Please design the piece that steadies a drive rod under the top of a model arm's drum. The arm's turntable turns above the drum. An M3 threaded rod hangs from it, and a small water cylinder pushes the rod to swing the arm.

Heights are from the underside of the drum's top.
- Turntable's centre bolt: M5, on the axis. It turns with the turntable, and its nut will hold your piece up against a 10 mm nylon washer whose lower face is 1.2 below. That washer is 1 thick: the nut sets the turntable's play, here 0.2, and must not be drawn tight.
- Rod: 22 mm from the axis. The turntable's nut grips it 7.5 above.
- Cylinder: pushes the rod 15.9 below, with up to 17.5 N. Its barrel's top is 9 below, and your piece must stay above that.

It swings 80 degrees with the turntable, dry and indoors. We build 5,000 a year.

Held only at the turntable, the rod overhangs 7.5 + 15.9 = 23.4 mm. At 17.5 N that is 410 N mm, or about 300 N/mm² in an M3 core of 2.4 mm. A link from the centre bolt to the rod, close under the drum's top, doesn't cut this overhang. The push that swings the arm runs across the link, and the link is free to turn on the centre bolt, whose nut must leave the turntable its play.

So the rod must carry the push alone. One of class 4.6 yields at 240 N/mm² and would stay bent. I ask the rod's designer for an M3 rod of class 8.8, which yields at 640 N/mm², 2.1 times the 300. The link only keeps the rod 22 mm from the axis, give or take the 0.3 mm that its two holes leave.

I make it 4 mm birch plywood, laser cut. Its lower face is 5.2 mm below the drum's top. Nearly 4 mm is left above the cylinder's barrel.

The outline is two bosses joined by tangents. The one on the centre bolt is 18 mm across and backs the whole 10 mm washer. The one on the rod is 10 mm across, which leaves 3.3 mm of wood round the hole. The holes are 5.3 and 3.3 mm, 22 mm apart. The link turns with bolt and rod, so neither hole is a running bearing.

The model, in build123d:

```python
"""Crank. Under the drum's top, from the turntable's centre bolt (at the origin) to the rod that the water cylinder pushes.
z = 0 is its lower face, 5.2 below the underside of the drum's top; z points up."""

import math
from build123d import *

def polar(radius, angle):
    return Vector(radius, 0).rotate(Axis.Z, angle)


def heading(way):
    return math.degrees(math.atan2(way.Y, way.X))


THIN = 4
HOLE = {2: 2.9, 2.5: 2.9, 3: 3.3, 4: 4.3, 5: 5.3}  # the beam cuts clean holes down to 0.7 of the thickness
CRANK_R = 22


def around(*bosses):
    """The outline that runs counter-clockwise round bosses (centre, radius); a negative radius is a hollow."""
    sides = []
    for (a, ra), (b, rb) in zip(bosses, bosses[1:] + bosses[:1]):
        a, b = Vector(a), Vector(b)
        out = polar(1, heading(b - a) - math.degrees(math.acos((ra - rb) / (b - a).length)))
        sides.append((a + out * ra, b + out * rb))
    edges = []
    for (a, b), (c, _) in zip(sides, sides[1:] + sides[:1]):
        edges.append(Edge.make_line(a, b))
        if (c - b).length > 1e-6:
            edges.append(Edge.make_tangent_arc(b, b - a, c))
    return Face(Wire(edges))


def holes(diameter, *centres):
    with Locations(*centres):
        Circle(diameter / 2, mode=Mode.SUBTRACT)


with BuildPart() as part:
    with BuildSketch():
        add(around(((0, 0), 9), ((CRANK_R, 0), 5)))
        holes(HOLE[5], (0, 0))
        holes(HOLE[3], (CRANK_R, 0))
    extrude(amount=THIN)

result = part.part
```
